Background: a coin-turned stud locks the charging door of an outdoor robot. The cam on its inner end catches behind a fixed bar. All sizes are from the stud's axis, seen from outside, with y up.

- Stud: 5 mm diameter with two flats 4 mm apart; an M4 nut clamps the cam, and the flats are 1.8 mm long.
- Bar: from y 6 to y 15, running across.
- Shut, the cam points up; open, it points left and must clear the bar.
- Stops on the door: a face at x 5 (between y 2 and 5.5) for shut, and a face at y −5 (between x −10 and −2) for open.
- Worked by hand, often wet.
- One per robot, 150 a year.

Both stops lie 5 mm from the axis, so the cam is a straight finger 10 mm wide: its right flank rests on one stop when shut, and the same finger's lower flank on the other when open.

Its tip reaches 13 mm, which puts 7 mm behind the bar. Turned aside, only the 5 mm half width points up, 1 mm short of the bar. The back end is rounded almost to a half circle. Square corners there would swing on 7.1 mm and strike the stops.

The opening is 5.2 mm across with flats 4.2 mm apart, so it slips over the stud and still turns with it. At 2 mm thick the cam stands 0.2 mm proud of the stud's flats, so the nut clamps the cam and not the shoulder.

It is laser-cut from 304 stainless sheet, which needs no coating that the stops would wear off, and tumbled to take off the sharp edges.

The model, in OpenSCAD:

```openscad
// Latch cam.

$fn = 96;

DOOR_SIZE = [176, 46];
LATCH_Y = 14;

LATCH_D = 5;
LATCH_FLATS = 4;
CAM_T = 2;
CAM_W = 10;

eps = 0.01;

module rectangle(x0, x1, y0, y1, radius) {
    translate([x0 + radius, y0 + radius])
        offset(r = radius)
            square([x1 - x0 - 2 * radius, y1 - y0 - 2 * radius]);
}

module cam() {
    difference() {
        linear_extrude(CAM_T)
            rectangle(-CAM_W / 2, CAM_W / 2, -CAM_W / 2, DOOR_SIZE[1] / 2 + 4 - LATCH_Y, CAM_W / 2 - 0.1);
        translate([0, 0, -eps])
            linear_extrude(CAM_T + 2 * eps)
                intersection() {
                    circle(LATCH_D / 2 + 0.1);
                    square([LATCH_FLATS + 0.2, CAM_W], center = true);
                }
    }
}

cam();
```
